Two fins under the tail of an underwater vehicle steady it, and each carries a 0.7 kg keel weight near its tip. Measure x forward from the tail's end and r from the hull's axis. The weight's halves clamp the fin with M5 screws at x 77 and 143, r 276. At the root, a flat rail takes M5 screws at x 126, 148 and 280, r 93.5. Their heads press on a strip, 3 mm thick and 13 mm wide, that clamps the fin to the rail from x 118 to 288. The fin passes a 4.76 mm slit in the tail's skin, which runs from r 99 at x 45 to r 112 at x 320 and is open in front; there a hull spigot of r 107.7 and the bulkhead inside it start at x 300. A spool plate at x 109 to 112 reaches r 95. Stay within r 303, as the fins stand at 45° and the vehicle is 430 mm high, with its axis in the middle. The fin gets knocks but never bears the vehicle. Yearly need: 600, plus 600 upper fins that have no weight, no strip and only the screws at x 126 and 280.

Upper and lower fins can share one blank, so 1,200 a year justify a mould. PA6-GF30 is stiff, takes knocks and doesn't corrode. The blank has the two common root holes; the keel weight's two and the third root hole are drilled afterwards, all 5.5 mm.

The plate is 4.4 mm thick, which leaves 0.18 mm each side in the slit. The keel weight's 6.7 N at 182 mm from the root screws is 1.2 N m. Over the 170 mm of root that the strip holds, that gives about 2.2 MPa. The weight hangs aft of the root screws, but even if the strip's aft third took it all, that would be 6.7 MPa. A tenfold shock's 67 MPa is still under the 100 MPa or so that the wet material bears in bending, so even that is harmless.

The tongue reaches in to r 87 beside the rail, but steps out to r 97 further aft to clear the spool plate. It stops at x 298, short of the bulkhead. A nib from r 108 to 112 runs on over the spigot and closes the slit's open end. The leading edge is swept by 32° and bevelled over 15 mm on both faces. The tip ends at r 302.5, past the weight.

CAD program (build123d, mm):

```python
"""Lower fin. It is no foot: ashore and on deck the vehicle lies in a cradle under its hull."""

from collections import namedtuple
from build123d import *

HULL_R = 112
TAIL_SEAM = 320
SIDES = (-1, 1)  # signs: of the fin's two faces, and of the keel weight's aft and fore screws
CLEARANCE = {3: 3.4, 4: 4.5, 5: 5.5, 6: 6.6, 8: 9}  # ISO 273 holes
Drilling = namedtuple("Drilling", "place d depth through tap pitch thread sink spot spot_depth reamed", defaults=(False, 0, 0, 0, 0, 0, 0, False))


def half_section(corners):
    """A turned piece's half section through (diameter, z) corners; a third entry bevels or rounds that corner."""
    with BuildSketch(Plane.XZ) as section:
        Polygon(*[(d / 2, z) for d, z, *_ in corners], align=None)
        for d, z, *edge in corners:
            for shape, size in edge:
                shape(section.vertices().sort_by_distance((d / 2, z, 0))[0], size)
    return section.sketch


def plain(place, d, depth, through=True, spot=(0, 0)):
    return Drilling(place, d, depth, through, spot=spot[0], spot_depth=spot[1])


def drill(holes, proud=2.5):
    """Cuts drilled, tapped, countersunk and spot-faced holes; blind ones end in the drill's point."""
    for hole in holes:
        mouth = hole.spot or hole.sink or hole.tap or hole.d
        corners = [(0, proud), (mouth, proud)]
        if hole.spot:
            corners += [(hole.spot, -hole.spot_depth), (hole.tap or hole.d, -hole.spot_depth)]
        if hole.sink:
            corners += [(hole.sink, 0), (hole.d, (hole.d - hole.sink) / 2)]
        if hole.tap:
            corners += [(hole.tap, -hole.thread), (hole.d, -hole.thread)]
        corners += [(hole.d, -hole.depth), (0, -hole.depth - 0.3 * hole.d)]
        add(Solid.revolve(half_section(corners).face(), 360, Axis.Z).moved(hole.place), mode=Mode.SUBTRACT, clean=False)


def outline(corners, plane=Plane.XY):
    """A flat shape through (x, y) corners; a third number rounds that corner."""
    with BuildSketch(plane) as shape:
        Polygon(*[corner[:2] for corner in corners], align=None)
        for x, y, *rounded in corners:
            for size in rounded:
                fillet(shape.vertices().sort_by_distance((x, y, 0))[0], size)
    return shape.sketch


TAIL_SPIGOT = 20
STERN_X = TAIL_SEAM - TAIL_SPIGOT
FIN_T = 4.4
TAIL_L = TAIL_SEAM - 0.3
FIN_AFT, FIN_FORE, FIN_TIP, FIN_TIP_FORE, FIN_TIP_ROUND, FIN_EDGE = 45, 300, 302.5, 182, 80, 1.6
FIN_BEVEL_W, FIN_BEVEL = 15, 1.2  # of the leading edge, on each face
TONGUE_R = 87
FIN_SCREW_R = 93.5
FIN_SCREW_X = (126, 280)
STRIP_SCREW_X = 148
RAIL_AFT = 112
CAPSULE_X = 110
CAPSULE_R = 276
CAPSULE_SCREW = 33


def make_upper_fin():
    """A swept plate with a bevelled leading edge; its tongue is screwed to a rail, and its nib closes the tail's slit."""
    with BuildPart() as fin:
        add(extrude(outline([
            (FIN_AFT, 97, 2), (RAIL_AFT + 2, 97, 3), (RAIL_AFT + 6, TONGUE_R, 3), (STERN_X - 2, TONGUE_R, 3), (STERN_X - 2, 108, 1), (TAIL_L, 108, 1.8), (TAIL_L, HULL_R, 1.8),
            (FIN_FORE, HULL_R, 2), (FIN_TIP_FORE, FIN_TIP, FIN_TIP_ROUND), (FIN_AFT, FIN_TIP, 4)]), FIN_T / 2, both=True, mode=Mode.PRIVATE))
        fillet(fin.edges().group_by(Axis.Z)[0] + fin.edges().group_by(Axis.Z)[-1], FIN_EDGE)
        edge = Vector(FIN_TIP_FORE - FIN_FORE, FIN_TIP - HULL_R)
        across = Plane((FIN_FORE, HULL_R, 0), (edge.Y, -edge.X, 0), edge).offset(2 * FIN_EDGE)
        for s in SIDES:
            wedge = [(-2 * FIN_BEVEL_W, FIN_T / 2 + FIN_BEVEL), (FIN_BEVEL_W, FIN_T / 2 + FIN_BEVEL), (FIN_BEVEL_W / 3, FIN_T / 2 - FIN_BEVEL * 4 / 3)]
            extrude(outline([(x, s * y) for x, y in wedge], across), edge.length, dir=edge, mode=Mode.SUBTRACT)
        with Locations(*[(x, FIN_SCREW_R) for x in FIN_SCREW_X]):
            Hole(CLEARANCE[5] / 2)
    return fin.part


LOWER_FIN_HOLES = [plain(Pos(x, r, FIN_T / 2), CLEARANCE[5], FIN_T + 1) for x, r in [*((CAPSULE_X + s * CAPSULE_SCREW, CAPSULE_R) for s in SIDES), (STRIP_SCREW_X, FIN_SCREW_R)]]

with BuildPart() as fin:
    add(make_upper_fin())
    drill(LOWER_FIN_HOLES)

result = fin.part
```
